An aircraft's one-piece wing is held by two carbon spars squeezed between a saddle and a cap. Round tubes can slide sideways in such a clamp, so something fixed to the spars must centre the wing and keep it there. Sizes are in mm: y aft from the wing's leading edge, z up from the ground, x from the centre line.
- Spars: 12 mm tubes along x, with axes at y 96, z 301 and at y 146, z 299.
- Saddle and cap meet at z 299. A pocket will be cut in both to suit this piece.
- Room for the pocket: x ±8, z 290 to 306.
- Side load: 75 N, from the wing and its stores in a rough landing.
- It stays on the spars when the wing comes off.
- The spars must not be drilled.

Since the spars may not be drilled, the key has to hold by glue, and glue wants area. I make it a block that fills the gap between the tubes, with a hollow at each end that fits round them.

The block is 8 mm wide, 10 mm high and spans y 99 to 142.6. The hollows are 12.05 mm across, close enough for a thin epoxy line. They wrap about 90° of the front spar and 110° of the rear one, some 170 mm² in all, so 75 N shears the glue at about 0.45 MPa.

From z 294 to 304 the block reaches about equally into saddle and cap, so both halves of the clamp hold it sideways. The hollows are at slightly different heights, but that doesn't keep it from going in wrongly: turned half a turn about x, the block fits the tubes just as well, yet sits 2 mm higher, from z 296 to 306, and the cap won't close. So check it before gluing: the end with unequal lips goes to the front spar, its longer lip underneath.

I print it in PA12, as the two cylindrical ends then cost nothing extra.

The part in CadQuery (millimetres):

```python
"""Spar key."""

import cadquery as cq

TUBE_D = 12
WING_Z = 287
SPARS = [(96, 14), (146, 12)]  # aft of the leading edge, above the flat underside
KEY_W, KEY_YS, KEY_ZS = 8, (99, 143), (294, 304)  # a key between the spars centres the wing in the clamp

key = (
    cq.Workplane("YZ")
    .moveTo(sum(KEY_YS) / 2, sum(KEY_ZS) / 2)
    .rect(KEY_YS[1] - KEY_YS[0], KEY_ZS[1] - KEY_ZS[0])
    .extrude(KEY_W / 2, both=True)
)
tubes = (
    cq.Workplane("YZ")
    .pushPoints([(y, WING_Z + z) for y, z in SPARS])
    .circle((TUBE_D + 0.05) / 2)
    .extrude(KEY_W, both=True)
)

result = key.cut(tubes)
```
